Needed 40,000 times a year: the body of a position switch that slides into a channel on an air cylinder and is locked there by an M2 x 4 set screw, pushing with about 100 N. With heights from the cylinder's axis, the channel is 4.4 mm wide from 6.3 to 9.6 mm, then 3.2 mm wide and open above. With lengths from the set screw toward the lead, the channel ends at 19.7 mm; a circuit board, 14.6 x 2.5 x 0.8 mm with its underside at 8.2 mm, lies from 2.5 to 17.1, with parts on top that need a room 1.3 mm wide and 1 mm high, a 1.3 mm reed contact below at 7.5 and a lamp at 12 that must be seen from above. A 2.7 mm lead enters at 8.4 mm high and ends at 18.4, and clear resin is poured in from below.

I mould it in glass-filled PBT, which insulates, stays true to size and takes a thread. The body is 4.2 mm wide, 0.2 less than the channel, with shoulders at 9.6 mm and a 3 mm rib that rises through the slot to 11.1.

The pocket is open below, so board and reed go in together and the resin fills it without a lid. It is 2.7 mm wide and stops at 9 mm, where two ledges bear the board's top; a 1.3 mm slot above is the room for its parts. A 1.1 mm window lets the lamp shine out; tape closes it until the resin has set.

The lead enters through a round boss, 4.4 mm across and 2.6 long, which stays outside the channel. The other end is solid for the set screw. About 3.8 mm of thread is engaged, so 100 N over π x 2 x 3.8 = 24 mm² makes 4 MPa. The thread is tapped after moulding, and a slide forms the lead's hole. Upright walls, up to 4.6 mm high, would drag in the mould, so the sides and ends of the body and its pocket lean by 0.5 degrees, at most 0.04 mm a side, with 4.2 and 3 mm kept as the greatest widths outside and 2.7 and 1.3 mm as the least in the pocket. The window widens likewise toward the pocket, and the lead's hole toward its mouth, to 2.75 mm.

CAD program (FreeCAD, mm):

```python
"""Switch case. z is the height from the cylinder's axis; the set screw is at x = 3.5, and the lead leaves toward -x."""

import FreeCAD as App
import Part
from FreeCAD import Vector

EDGE = 0.3  # broken edges and lead-ins
BREAK = 0.15  # from the boss's inner end to the pocket
LOOSE = 0.2
DRAFT = 0.0088  # lean of the moulded walls, per mm of height: 0.5 degrees
M2 = (2, 0.4)
SWITCH_X, SWITCH_L, SWITCH_W, SWITCH_Z, SWITCH_SHOULDER, SWITCH_TOP, SWITCH_RIB_W = -19, 24.5, 4.2, 6.5, 9.6, 11.1, 3
BOSS_L = 2.6
BOSS_D = 4.4
LEAD_Z = 8.4
LEAD_D = 2.7
SET_SCREW_X = 3.5
BOARD_X, BOARD_L, BOARD_W, BOARD_T, BOARD_Z = -13.6, 14.6, 2.5, 0.8, 8.2
PARTS_W = 1.3
PARTS_TOP = 10.25
WINDOW_D = 1.1
LED_X = -8.5
SHEATH_X = -14.9
BOARD_TOP = BOARD_Z + BOARD_T
POCKET_X, POCKET_END = SWITCH_X + BOSS_L + BREAK, BOARD_X + BOARD_L + LOOSE
X_AXIS = Vector(1, 0, 0)


def prism(points, direction):
    """A closed outline, extruded."""
    return Part.Face(Part.makePolygon(points + points[:1])).extrude(direction)


def drafted(start, end, *steps, room=False):
    """A block in steps from SWITCH_Z up, each as (width, top). Its sides and ends lean inward as they rise; the sizes are its greatest, or a room's least."""
    corners, foot = [], SWITCH_Z
    for width, top in steps:
        lean = (top - foot) * DRAFT
        wide = width / 2 + lean * room
        corners += [(wide, foot), (wide - lean, top)]
        foot = top
    lean = (foot - SWITCH_Z) * DRAFT
    start, end = start - lean * room, end + lean * room
    outline = corners + [(-y, z) for y, z in reversed(corners)]
    block = prism([Vector(start - 1, y, z) for y, z in outline], Vector(end - start + 2, 0, 0))
    side = [(start, SWITCH_Z), (end, SWITCH_Z), (end - lean, foot), (start + lean, foot)]  # the ends
    ends = prism([Vector(x, -SWITCH_W, z) for x, z in side], Vector(0, 2 * SWITCH_W, 0))
    return block.common(ends)


def switch_pocket():
    """The room in a switch: open below, with ledges for the board and a window over the lamp."""
    pocket = drafted(POCKET_X, POCKET_END, (BOARD_W + LOOSE, BOARD_TOP), (PARTS_W, PARTS_TOP), room=True)
    window_h = SWITCH_TOP - PARTS_TOP
    window = Part.makeCone(WINDOW_D / 2 + window_h * DRAFT, WINDOW_D / 2, window_h, Vector(LED_X, 0, PARTS_TOP))
    return pocket.fuse(window).removeSplitter()


def sheath_room():
    """Straight round the lead's end, and drafted through the boss."""
    straight = Part.makeCylinder(LEAD_D / 2, SHEATH_X - SWITCH_X - BOSS_L, Vector(SWITCH_X + BOSS_L, 0, LEAD_Z), X_AXIS)
    through = Part.makeCone(LEAD_D / 2 + BOSS_L * DRAFT, LEAD_D / 2, BOSS_L, Vector(SWITCH_X, 0, LEAD_Z), X_AXIS)
    return straight.fuse(through)


tapped = True

case = drafted(SWITCH_X + BOSS_L / 2, SWITCH_X + SWITCH_L, (SWITCH_W, SWITCH_SHOULDER), (SWITCH_RIB_W, SWITCH_TOP))
rib_edges = [e for e in case.Edges if abs(e.CenterOfMass.z - SWITCH_TOP) < 1e-4 and e.BoundBox.XLength > SWITCH_W]
case = case.makeChamfer(EDGE, rib_edges)

# strain relief
boss = Part.makeCylinder(BOSS_D / 2, BOSS_L, Vector(SWITCH_X, 0, LEAD_Z), X_AXIS)
boss = boss.makeChamfer(EDGE, [e for e in boss.Edges if abs(e.CenterOfMass.x - SWITCH_X) < 1e-4])
case = case.fuse(boss).removeSplitter()

case = case.cut(switch_pocket())
case = case.cut(sheath_room())
if tapped:
    case = case.cut(Part.makeCylinder(M2[0] / 2, SWITCH_TOP, Vector(SET_SCREW_X, 0, 0)))

result = case.removeSplitter()
Part.show(result)
```
